The scriber in our square needs something for finger and thumb to hold, both to pull it out and to mark with.

Take the knob's stop face as datum: it rests on a bush collar 5 mm across. The scriber's pin, 2 mm in diameter, enters through this face, and its last 4.5 mm, which is knurled, is yours to grip. Pulling out takes up to 5 N, and marking puts 10 N sideways on the point, 33.5 mm from the datum. The tool's square face lies 4.2 mm from the axis, and nothing may reach past it. On the other side a round cap comes within 3.1 mm of the axis, up to 1.4 mm above the datum. Hands will be oily. We need 4,000 a year.

With the tool's square face 4.2 mm away, the knob is kept to 6 mm across and 6 mm long. So small a grip needs help against oily fingers: it has a diamond-knurled band 2.8 mm wide, and a cove below that narrows to 4.6 mm and gives the fingertips an edge to pull on. The cove also keeps the knob slim beside the cap. The wide band starts 2.4 mm above the stop face, past the cap's top.

The pin's seat is a blind hole 1.95 mm in diameter and 4.5 mm deep, so the 2 mm knurled butt bites into it. The knob is otherwise solid, with 1.5 mm left over the hole under a crowned end.

Brass C360 suits this: the pin's hard knurl cuts into it, and it does not rust. The knob is turned, knurled and drilled from bar in one chucking, then crowned as it is parted off.

CAD program (CadQuery, mm):

```python
"""Scriber knob. Along z from the face that stops against the bush."""

from math import cos, pi, radians
import cadquery as cq

KNURL_D, KNURL_ANGLE = 0.2, 30  # depth and slant of the diamond knurls
KNURL_TIGHT = 0.05  # knurled press fit of the pin
KNOB_D, KNOB_L, KNOB_NECK_D, KNOB_COVE_R, GRIP_AT, GRIP_L, GRIP_KNURL = 6, 6, 4.6, 5, 2.4, 2.8, 0.6
PIN_D = 2
PIN_SEAT_L = 4.5


def knurl(diameter, start, width, pitch, hand):
    """The grooves of one hand of a diamond knurl, on a band about z."""
    side = KNURL_D * 2**0.5
    groove = (
        cq.Workplane("XY")
        .box(side, side, width / cos(radians(KNURL_ANGLE)) + pitch)
        .rotate((0, 0, 0), (0, 0, 1), 45)
        .rotate((0, 0, 0), (1, 0, 0), hand * KNURL_ANGLE)
        .translate((0, 0, start + width / 2))
    )
    return (
        cq.Workplane("XY")
        .polarArray(diameter / 2, 0, 360, round(pi * diameter / pitch))
        .eachpoint(groove.val())
    )


dome_h = KNOB_L - GRIP_AT - GRIP_L
dome_r = ((KNOB_D / 2) ** 2 + dome_h**2) / (2 * dome_h)  # centred on the axis

knob = (
    cq.Workplane("XZ")
    .moveTo(0, KNOB_L)
    .lineTo(0, 0)
    .lineTo(KNOB_NECK_D / 2, 0)
    .radiusArc((KNOB_D / 2, GRIP_AT), KNOB_COVE_R)
    .lineTo(KNOB_D / 2, GRIP_AT + GRIP_L)
    .radiusArc((0, KNOB_L), -dome_r)
    .close()
    .revolve(360, (0, 0, 0), (0, 1, 0))
)
knob = knob.cut(cq.Workplane("XY").circle((PIN_D - KNURL_TIGHT) / 2).extrude(PIN_SEAT_L))
for hand in (-1, 1):
    knob = knob.cut(knurl(KNOB_D, GRIP_AT, GRIP_L, GRIP_KNURL, hand))

result = knob
```
